- Carries the two rings of a finger guard in front of a 40 mm fan. Two of these legs make up a guard, so 100,000 are needed a year.
- Datum: the fan's axis, and the plane through the middle of the wire at the screws.
- Each leg is held by two neighbouring fan screws, 4 mm thick, at (16, 16) and (16, -16).
- The rings are 1.2 mm wire, 27.6 and 16.8 in mean diameter, with their middle plane 1.2 mm in front of the datum plane. The leg is joined to both, on their front side.
- It should block little air.

Wire blocks the least air and welds directly to wire, so the leg is 1.2 mm mild steel, bent in one run on a wire former and plated once the guard is welded.

From each screw the wire heads for the fan's axis, and the two halves meet in a V with a 5 mm bend. A second leg, turned round, completes the cross, and each ring is held at four places.

The rings' middle is 1.2 mm up, so the leg runs at 2.4 mm: the wires just touch, which cross-wire resistance welding needs. Outside the larger ring it steps down to the datum plane between radius 15.3 and 17.7, clear of the ring's outer edge at 14.4.

Each end curls into an eye with a middle radius of 2.8. That leaves a 4.4 mm opening for the 4 mm screw, so the fan's own screws clamp the guard. The eyes stay slightly open, which lets the former bend them without a join.

The part in CadQuery (millimetres):

```python
"""Guard leg."""

from math import cos, radians, sin, tan
import cadquery as cq

FAN_HOLES = 32
WIRE = 1.2
EYE_R = 2.8
LEG_R = 5


def guard_leg_path():
    """A V over the rings, stepping down to an eye at each end; the eyes lie on z = 0."""
    eye, lead = FAN_HOLES / 2 / cos(radians(45)), 60
    knee = eye - EYE_R / sin(radians(lead))
    touch = (eye + EYE_R * cos(radians(90 + lead)), EYE_R * sin(radians(90 + lead)), 0)
    c = cos(radians(45))
    half = [
        cq.Vector((x - y) * c, (x + y) * c, z)
        for x, y, z in ((15.3, 0, 2 * WIRE), (17.7, 0, 0), (knee, 0, 0), touch)
    ]
    points = [cq.Vector(p.x, -p.y, p.z) for p in half[::-1]] + [cq.Vector(0, 0, 2 * WIRE)] + half
    radii = [1.5] * 3 + [LEG_R] + [1.5] * 3

    def on_eye(side, angle):
        a = radians(angle)
        return cq.Vector(FAN_HOLES / 2 + EYE_R * cos(a), side * (FAN_HOLES / 2 + EYE_R * sin(a)), 0)

    start, middle, end = 135 + lead, 135 + lead - 295 / 2, 135 + lead - 295
    edges = [cq.Edge.makeThreePointArc(on_eye(-1, end), on_eye(-1, middle), points[0])]
    last = points[0]
    for before, corner, after, r in zip(points, points[1:], points[2:], radii):
        u, v = (before - corner).normalized(), (after - corner).normalized()
        h = u.getAngle(v) / 2
        a, b = corner + u * (r / tan(h)), corner + v * (r / tan(h))
        m = corner + (u + v).normalized() * (r / sin(h) - r)
        edges += [cq.Edge.makeLine(last, a), cq.Edge.makeThreePointArc(a, m, b)]
        last = b
    edges.append(cq.Edge.makeLine(last, points[-1]))
    edges.append(cq.Edge.makeThreePointArc(on_eye(1, start), on_eye(1, middle), on_eye(1, end)))
    return cq.Wire.assembleEdges(edges)


path = guard_leg_path()
leg = (
    cq.Workplane(cq.Plane(origin=path.positionAt(0), normal=path.tangentAt(0)))
    .circle(WIRE / 2)
    .sweep(path)
)

result = leg
```
